Hair and grit must be kept out of the bearing above a robot vacuum's side brush, where a 5.95 mm acetal journal comes out of the belly and turns at 150 rpm. The belly is flat round a 9.9 mm opening, out to a diameter of 29 mm, and the brush hub's flat top, 8.4 mm across, turns 1 mm below it. There are two such places in each robot, so 120,000 seals a year.

At 150 rpm the journal's surface moves at only 0.05 m/s, so a seal may rub all the time. Felt does this with little drag, catches fine grit in its fibres and needs no grease. It is cut with a steel-rule die from self-adhesive sheet.

The hole is 5.6 mm, so it presses lightly on the 5.95 mm journal all round. An outer diameter of 16 mm leaves a ring 3 mm wide beyond the opening for the adhesive to hold on the belly. The thickness of 1 mm fills the gap down to the hub, whose top closes the seal from below without squeezing it.

The part in CadQuery (millimetres):

```python
"""Felt washer."""

import cadquery as cq

BASE = 12
HUB_TOP = 11

outer = 16
inner = 5.6
thick = BASE - HUB_TOP

result = cq.Workplane("XY").circle(outer / 2).circle(inner / 2).extrude(thick)
```
